- Seals a lid on an outdoor control box against rain and dust, IP54, −20 to +45 °C.
- The box measures 370 × 214 mm outside, with 30 mm corners. Its lip is flat from 6 to 18 mm beyond that outline.
- The lid's underside is flat out to 15 mm beyond the outline.
- Closed, lid and lip stand 4 mm apart; allow for 1 mm more where the sheet isn't true.
- Six hand-worked catches supply all the closing force.
- The lid is opened often, and the gasket must stay on the box.
- One in each of 200 boxes a year.

Drawn sheet isn't flat, and hand catches pull only lightly. The gasket has to be soft and thick. I choose closed-cell EPDM sponge: it takes up little water and stands weather and cold.

At 6 mm thick it closes to 4 mm, a squeeze of a third. Where the gap opens to 5 mm it is still squeezed by 1/6 = 17%, so it keeps touching.

It is 8 mm wide, from 6 to 14 mm beyond the box's outline. That starts where the lip becomes flat and ends 1 mm before the lid's inside corner. A wider strip would ask more of the catches.

The ring is cut in one piece from sheet, with corners that follow the box at 36 mm inside and 44 mm outside. There is no joint to leak. It is glued to the lip, so it stays there when the lid comes off.

The part in OpenSCAD (millimetres):

```openscad
// Control gasket.

$fn = 96;

BOX_R = 30;
LIP_R = 6;
GASKET_T = 6;
GASKET_W = 8;
CONTROL_BOX = [370, 214];

eps = 0.01;

module plan(size, grow) {
    offset(r = BOX_R + grow)
        square([size[0] - 2 * BOX_R, size[1] - 2 * BOX_R], center = true);
}

module opening() {
    translate([0, 0, -eps])
        linear_extrude(height = GASKET_T + 2 * eps)
            plan(CONTROL_BOX, LIP_R);
}

difference() {
    linear_extrude(height = GASKET_T)
        plan(CONTROL_BOX, LIP_R + GASKET_W);
    opening();
}
```
